Background: in a toy car kit, a worm on the axle turns a lengthwise steel shaft through this small gear, which the child fits as the last step of the drive.

- The worm has one thread, 1.571 mm lead and 2.525 mm pitch radius. Its axis crosses 5.2 mm below the shaft's.
- The gear makes one turn per ten of the worm, at 30 rpm.
- The shaft is 1.5 mm stainless, smooth because this end passes through its bearing first. It stands 4.3 mm out of the bearing.
- The worm's centre line is 2.7 mm from the bearing's face.
- The gear keeps the shaft in its bearing, and must leave it free to turn.
- It must not slip at 17 mN m, an upper bound with the rotor held and the motor stalled.
- Bare hands only; 100,000 a year.

Ten turns to one on a single thread sets 10 teeth, of module 0.5 to match the lead. So few teeth would have thin roots, so the profile is shifted outward by 0.35, which also suits the 5.2 mm centre distance. It is moulded in acetal, to run dry.

A smooth shaft gives nothing to bite on, so the bore must hold by squeeze alone: 1.43 mm, 0.07 mm under the shaft, kept to ±0.032 mm. I estimate 80 N to press it on at the middle size and, in proportion, 43 to 117 N over that band. The same friction at 0.75 mm radius would hold about 60 mN m, and 33 with the loosest bore, against 17 needed. That push is hard for a child, so a tapered mouth 1 mm long starts it straight. With the tightest bore it is beyond most children, so the part as drawn misses the brief, in which the child fits it. A flat on the shaft's end, which still passes through the bearing, and a matching flat in the bore must carry the turning instead. The bore then need grip only over its last 0.8 mm, about a quarter of the present length. That takes 11 to 29 N to press on, which a child can give, and the worm's thrust along the shaft is under 1 N.

The bore is blind and 4.1 mm deep. The shaft stops on its floor, which leaves 0.2 mm between gear and bearing without any measuring. The gear is 5 mm long and centred over the worm, and the closed end also covers the shaft's tip.

CAD program (build123d, mm):

```python
"""White pinion. Its open end is z = 0, 0.2 mm from the bearing's face; z runs away from the bearing."""

from math import acos, cos, degrees, pi, radians, sin, tan
from build123d import *

TURBINE_MODULE = 0.5
PINION_TEETH = 10
SHIFT, BACKLASH, PRESSURE_ANGLE = 0.35, 0.06, 20        # the shift is in modules, outward
SHAFT_D, BORE_FLOOR = 1.5, 0.9      # the gear is pressed on until the shaft meets the floor of its bore
WHITE_PINION_BORE = SHAFT_D - 0.07
PINION_LEAD = 1                     # length of the tapered mouth, which starts it straight
PINION_L = 5


def polar(centre, radius, angle):
    return centre[0] + radius * cos(radians(angle)), centre[1] + radius * sin(radians(angle))


def face(points):
    return Face(Wire.make_polygon(points))


def turned(profile, origin=(0, 0, 0), along=(0, 0, 1)):
    """A profile of (radius, height) revolved about an axis."""
    plane = Plane(origin, z_dir=along)
    return Solid.revolve(face([plane.from_local_coords((r, 0, h)) for r, h in profile]), 360, Axis(origin, along))


def round_z(centre, *steps):
    """An upright round body, through (radius, z) steps."""
    return turned([(0, steps[0][1]), *steps, (0, steps[-1][1])], (*centre, 0))


def bore_steps(d, start, end, lead_in=0.15):
    """Steps of a bore with a lead-in at its start."""
    lead = lead_in if end > start else -lead_in
    return (d / 2 + 0.12, start), (d / 2, start + lead), (d / 2, end)


def gear_face(module, teeth, shift, z=0, stub=0):
    """Involute spur teeth, the first one on +x; stub shortens them at tip and root, in modules."""
    pitch, alpha = module * teeth / 2, radians(PRESSURE_ANGLE)
    base, root = pitch * cos(alpha), pitch - module * (1.25 - shift - stub)
    tip = pitch + module * (1 + shift - stub - (0.15 if teeth < 12 else 0))
    thick = module * (pi / 2 + 2 * shift * tan(alpha)) - BACKLASH

    def half(r):
        a = acos(min(base / r, 1))
        return degrees(thick / (2 * pitch) + tan(alpha) - alpha - tan(a) + a)

    def point(r, angle):
        return Vector(*polar((0, 0), r, angle), z)

    start = max(base, root)
    radii, edges = (start, (start + tip) / 2, tip), []
    for k in range(teeth):
        mid, step = 360 * k / teeth, 360 / teeth
        edges += [Edge.make_three_point_arc(*(point(r, mid + side * half(r)) for r in radii)) for side in (-1, 1)]
        edges.append(Edge.make_line(point(tip, mid - half(tip)), point(tip, mid + half(tip))))
        gap = [point(start, mid + half(start)), point(start, mid + step - half(start))]
        if start > root:
            gap[1:1] = [point(root, mid + half(start)), point(root, mid + step - half(start))]
        edges += [Edge.make_line(a, b) for a, b in zip(gap, gap[1:])]
    return Face(Wire(edges))


with BuildPart() as part:
    extrude(gear_face(TURBINE_MODULE, PINION_TEETH, SHIFT), PINION_L, dir=(0, 0, 1))
    add(round_z((0, 0), *bore_steps(WHITE_PINION_BORE, 0, PINION_L - BORE_FLOOR, PINION_LEAD)), mode=Mode.SUBTRACT)

result = part.part
```
